A spare 28 mm hole in a robot's steel connector panel is closed by a flat round disc, 50 mm across and 2 mm thick. Two M4 screws, 39 mm apart and centred on the hole, pull the disc against the panel. We need the seal between the two, 500 a year; it must keep out coolant mist and oily splashes, and survive the disc being taken off when a customer wants to use the hole.

Oil and coolant point to NBR. The seal is flat, so it is cut from sheet on a steel-rule die.

The sheet is 1.5 mm thick and is squeezed to about 1.25 mm, or 17%. That takes up small waves in the panel without bowing a 2 mm disc that has only two screws.

The outside is 50 mm, flush with the disc. I leave the middle closed: nothing has to pass while the disc is on, so the rubber itself spans the 28 mm hole and the die needs no inner blade. The two 4.5 mm screw holes sit halfway across the 11 mm land, with 3.25 mm of rubber on each side, so they don't tear out when the disc is lifted.

The model, in CadQuery:

```python
"""Disc gasket."""

import cadquery as cq

CLEARANCE = {3: 3.4, 4: 4.5, 5: 5.5, 6: 6.6, 8: 9, 10: 11}  # ISO 273 medium
GASKET = 1.5

BLANK_D = 50
BLANK_SCREWS = 19.5

result = (
    cq.Workplane("XY")
    .circle(BLANK_D / 2)
    .extrude(GASKET)
    .faces(">Z")
    .workplane(origin=(0, 0, GASKET))
    .pushPoints([(BLANK_SCREWS, 0), (-BLANK_SCREWS, 0)])
    .hole(CLEARANCE[4])
)
```
